We need the top, rear and sides of a bench heater's case, 4,000 a year. Datum: x from the centreline, y forward from the rear face, z up from the bench, in mm.

It stands on a flat base at z 9.5, screwed from below with M3 at (±90; 16, 113, 210), with 0.5 of float. A moulded front begins at y 242; its lip is 196 wide and reaches z 97.5. The hot well's rim, 130 x 82, is centred at (0, 114) and ends at z 99. Round it, on a ledge at z 94.3, lies a sponge ring 5 wide and 5 thick, which you squeeze by about a quarter. In the rear, a snap-in inlet needs a 27.5 x 47.5 hole in 1.5 sheet, centred at x -74, z 43.5, and an 8 mm rod passes at x 0, z 18. The 230 V inlet's earth lead and one from the base go to an M4 stud, welded inside the rear at x -74, z 83.

The 200 W heater inside is cooled by air alone. Keep fingers out. Expect spills and ethanol.

The inlet's catches fix the sheet at 1.5 mm, so the whole cover is one blank of DC01, punched, folded, welded at the two rear corners and powder coated. The top then has no seam where spills land.

The top's underside lies at z 98, which squeezes the sponge from 5 to 3.7 mm. The 132 x 84 mm opening leaves 1 mm round the rim, more than the 0.5 mm of float, so the edge clears the rim as long as that stands within 0.5 mm of its place.

Flanges 16.5 mm wide turn in under the sides. Drawn collars there give the M3 screws 2.8 mm of thread, where plain sheet gives 1.5.

Air passes through 40 slots in the sides and 22 in the rear, about 65 cm² in all. They are 3 mm wide, too narrow for a finger. The rod's hole is 11 mm, 1.5 mm clear all round.

The earth stud is a separate part and isn't drawn here, but the cover must not go live without it. It is welded on before the powder. The stud, the collars' threads and the inlet's seat are masked, so that the earth rings meet bare metal and the catches find 1.5 mm.

CAD program (build123d, mm):

```python
"""Cover. One blank; the two rear corners are welded and dressed, and their fill is left out"""

from build123d import *

CASE_W, CASE_D, CASE_H = 200, 242, 90
SHEET, BEND_R = 1.5, 1.5
EDGE_R = BEND_R + SHEET
SEAM = 0.2
FOOT_H = 8
FLOOR = FOOT_H + SHEET
TOP = FLOOR + CASE_H
RETURN_W = 16.5  # flanges under the sides
SLOT_W = 3
REAR_SLOT_L, REAR_SLOT_PITCH, REAR_SLOTS, REAR_SLOT_ROWS = 22, 8, 11, [(-4, 35), (-4, 73.5)]
SIDE_SLOT_L, SIDE_SLOT_PITCH, SIDE_SLOTS, SIDE_SLOT_ROWS = 43, 8.2, 10, [(75.5, 44.5), (176, 44.5)]  # alike on the -x side
CASE_SCREWS = [(x, y) for x in (-90, 90) for y in (16, 113, 210)]
COLLAR_H = 1.3  # drawn collars, tapped M3
WELL_Y, OPENING, OPENING_R = 114, (132, 84), 2
LIFTER_Z, LIFTER_HOLE = 18, 11  # for the 8 mm rod
INLET_AT = (-74, 43.5)
INLET_CUT = (27.5, 47.5)
UP = (Align.CENTER, Align.CENTER, Align.MIN)
REAR = Plane.XZ

side_z = FLOOR + CASE_H / 2
with BuildPart() as cover:
    with BuildSketch(REAR.offset(-EDGE_R)):
        with Locations((0, side_z)):
            RectangleRounded(CASE_W, CASE_H, EDGE_R)
            RectangleRounded(CASE_W - 2 * SHEET, CASE_H - 2 * SHEET, BEND_R, mode=Mode.SUBTRACT)
        with Locations((0, FLOOR)):
            Rectangle(CASE_W - 2 * RETURN_W, 4 * SHEET, mode=Mode.SUBTRACT)
    extrude(amount=-(CASE_D - SEAM - EDGE_R))
    with Locations(*[(s * (CASE_W - SHEET) / 2, SHEET + SEAM, side_z) for s in (-1, 1)]):  # the sides close on the rear
        Box(SHEET, EDGE_R, CASE_H - 2 * EDGE_R, align=(Align.CENTER, Align.MIN, Align.CENTER))
    with BuildSketch(Plane.YZ):
        with Locations((EDGE_R, TOP - EDGE_R)):
            Circle(EDGE_R)
            Circle(BEND_R, mode=Mode.SUBTRACT)
            Rectangle(EDGE_R, EDGE_R, align=(Align.MAX, Align.MIN), mode=Mode.INTERSECT)
    extrude(amount=CASE_W / 2 - EDGE_R, both=True)
    with BuildSketch(REAR) as rear:
        with Locations((0, FLOOR)):
            Rectangle(CASE_W, CASE_H - EDGE_R, align=(Align.CENTER, Align.MIN))
        fillet(rear.vertices().group_by(Axis.Y)[0], EDGE_R)
        with Locations(*REAR_SLOT_ROWS), GridLocations(REAR_SLOT_PITCH, 0, REAR_SLOTS, 1):
            SlotOverall(REAR_SLOT_L, SLOT_W, 90, mode=Mode.SUBTRACT)
        with Locations(INLET_AT):
            RectangleRounded(*INLET_CUT, 2, mode=Mode.SUBTRACT)
        with Locations((0, LIFTER_Z)):
            Circle(LIFTER_HOLE / 2, mode=Mode.SUBTRACT)
    extrude(amount=-SHEET)
    with BuildSketch(Plane.YZ):
        with Locations(*SIDE_SLOT_ROWS), GridLocations(SIDE_SLOT_PITCH, 0, SIDE_SLOTS, 1):
            SlotOverall(SIDE_SLOT_L, SLOT_W, 90)
    extrude(amount=CASE_W, both=True, mode=Mode.SUBTRACT)
    with BuildSketch(Plane.XY.offset(TOP)), Locations((0, WELL_Y)):
        RectangleRounded(*OPENING, OPENING_R)
    extrude(amount=-SHEET, mode=Mode.SUBTRACT)
    with Locations(*[(x, y, FLOOR) for x, y in CASE_SCREWS]):
        Cylinder((3 + SHEET) / 2, SHEET + COLLAR_H, align=UP)
        Cylinder(1.5, SHEET + COLLAR_H, align=UP, mode=Mode.SUBTRACT)  # M3

result = cover.part
```
